Design the carrier for the avionics of a spraying drone. It stands on posts above the hub, under the canopy.

Datum: hub centre, y aft, x to the right when one looks aft, which is the drone's left side.

- Four posts with M3 threads at (±66, ±62) support it from below.
- It carries, stuck on with tape or foam: a flight controller 54 x 64 mm at the centre, a power module 52 x 36 mm at (0, 66), a radio receiver 28 x 44 mm at (60, -20) and a round satellite receiver 50 mm across at (0, -64). Together they weigh 0.18 kg.
- Up to six thin leads rise on each side of the flight controller, near (±48, 17). They must not chafe.
- Flight and landing shocks: 10 g.
- Room: a radius of 130 mm under the canopy.
- 600 needed each year.

At 10 g the modules load the deck with only 18 N, so it needs area and flatness more than strength. A flat 1.5 mm sheet of 6061-T6 is enough. It is laser-cut, tumbled to take off the burr, and anodised.

The outline is 170 x 186 mm, which puts all four modules fully on the sheet. The corners are cut back by 36 mm, since nothing stands there, and this brings them well inside the 130 mm radius.

Two 22 mm holes at (±48, 17) take rubber grommets with an 18 mm bore. The grommet keeps the leads off the edge, and the bore lets their small plugs through, so a module can be changed without cutting a lead. Each hole lies between the controller's side and the edge of the deck, clear of the radio receiver.

Four 3.4 mm holes match the posts. There are no bends or inserts.

The model, in FreeCAD:

```python
"""Deck."""

import math

import FreeCAD as App
import Part
from FreeCAD import Vector

CLEAR = {3: 3.4, 4: 4.5, 5: 5.5, 6: 6.6}
DECK_T = 1.5
DECK_W = 170
DECK_L = 186
DECK_POSTS = [(x, y) for x in (-66, 66) for y in (-62, 62)]
DECK_PORTS, DECK_PORT_D = [(-48, 17), (48, 17)], 22


def outline(points, corner):
    """A closed outline, with its corners rounded."""
    points = [Vector(x, y, 0) for x, y in points]
    arcs = []
    for i, p in enumerate(points):
        u = (points[i - 1] - p).normalize()
        v = (points[(i + 1) % len(points)] - p).normalize()
        half = u.getAngle(v) / 2
        reach = corner / math.tan(half)
        middle = p + (u + v).normalize() * (corner / math.sin(half) - corner)
        arcs.append((p + u * reach, middle, p + v * reach))
    edges = []
    for i, (start, middle, end) in enumerate(arcs):
        edges.append(Part.Arc(start, middle, end).toShape())
        edges.append(Part.LineSegment(end, arcs[(i + 1) % len(arcs)][0]).toShape())
    return Part.Face(Part.Wire(edges))


w, l, c = DECK_W / 2, DECK_L / 2, 36
deck = outline([(sx * x, sy * y) for sx, sy, way in ((1, 1, 1), (-1, 1, -1), (-1, -1, 1), (1, -1, -1)) for x, y in [(w, l - c), (w - c, l)][::way]], corner=8).extrude(Vector(0, 0, DECK_T))
holes = [Part.makeCylinder(CLEAR[3] / 2, DECK_T, Vector(x, y, 0)) for x, y in DECK_POSTS]
holes += [Part.makeCylinder(DECK_PORT_D / 2, DECK_T, Vector(x, y, 0)) for x, y in DECK_PORTS]

result = deck.cut(holes)
Part.show(result)
```
